Four separate arms meet under the body of a quadcopter. This part holds their roots up against the body plate. Origin at the craft's centre, x across, y lengthwise.

- Arms: 20 mm wide, 7.5 mm thick, at 38.6° to the x axis, toward motors at (±176, ±148).
- The body plate above supports each arm from 171 mm inboard of its motor to the arm's inner end at 225 mm.
- M3 screws come up from below at (±35.3, ±35.7), (±23.6, ±26.3) and (±15.25, ±15.25).
- The outer eight screws are 14 mm long. Their nuts end 11.5 mm above the arms' underside.
- Each motor lifts with up to 40 N.
- Dry air to 40 °C, with rough landings.
- 500 a year.

Thrust levers each arm about the edge of the body plate, so its inner end presses down on this part with at least 40 × 171 / 54 = 127 N. The part therefore has to reach under the whole root, from the edge to the centre.

Everything lies in one plane, so it is a flat plate routed from phenolic laminate, which is light and does not conduct. At 2.5 mm thick, the 14 mm screws end level with the tops of their nuts.

The outline follows the arms. Four lobes, each 20 mm wide like the arm above it, end 171 mm from the motors, 9 mm beyond the outer bolts. Between the lobes the plate is cut back, with 4 and 6 mm radii in the inner corners. Twelve 3.2 mm holes clear the screws. The lower outer edge has a 0.3 mm chamfer for the hands that carry the craft.

The part in CadQuery (millimetres):

```python
"""Clamp plate, drawn upside down: z = 0 is the face against the arms, and z points down."""

from math import cos, radians, sin
import cadquery as cq

CLEAR = {1.6: 1.8, 2: 2.2, 2.2: 2.4, 2.5: 2.7, 3: 3.2}  # screw: clearance hole


def four(x, y):
    """The corners of a rectangle about the origin."""
    return [(-x, y), (-x, -y), (x, y), (x, -y)]


MOTOR_X, MOTOR_Y, ARM_ANGLE = 176, 148, 38.6
PLATE_T = 2.5
ARM_W = 20
LOBE_U = -171
ROOT_BOLTS_U = (-180, -195)
STACK = four(15.25, 15.25)  # control stack, 30.5 square
EDGE = 0.3  # eases the outer edge for hands


def on_arm(u, v=0.0, sx=1, sy=1):
    """Where a point of an arm lies in plan."""
    c, s = cos(radians(ARM_ANGLE)), sin(radians(ARM_ANGLE))
    return sx * (MOTOR_X + u * c - v * s), sy * (MOTOR_Y + u * s + v * c)


ROOT_BOLTS = [p for u in ROOT_BOLTS_U for p in four(*on_arm(u))]
LOBE_OUT, LOBE_IN = on_arm(LOBE_U, -ARM_W / 2), on_arm(LOBE_U, ARM_W / 2)
WAIST = (33, on_arm(LOBE_U - 20, -ARM_W / 2)[1])
CLAMP_CORNERS = [(*on_arm(LOBE_U - 28, ARM_W / 2), 6), (*LOBE_IN, 2), (*LOBE_OUT, 2), (*WAIST, 4)]
CLAMP_OUTLINE = CLAMP_CORNERS + [(x, -y, r) for x, y, r in CLAMP_CORNERS[::-1]]


def prism(half, height):
    """A prism that is symmetric about y, from the corners (x, y, radius) of its +x half."""
    corners = half + [(-x, y, r) for x, y, r in half[::-1] if x]
    body = cq.Workplane("XY").polyline([(x, y) for x, y, _ in corners]).close().extrude(height)
    for x, y, r in corners:
        body = body.edges(cq.selectors.NearestToPointSelector((x, y, height / 2))).fillet(r)
    return body


plate = (
    prism(CLAMP_OUTLINE, PLATE_T)
    .faces(">Z")
    .edges()
    .chamfer(EDGE)
    .faces(">Z")
    .workplane(origin=(0, 0, 0))
    .pushPoints(ROOT_BOLTS + STACK)
    .hole(CLEAR[3])
)

result = plate
```
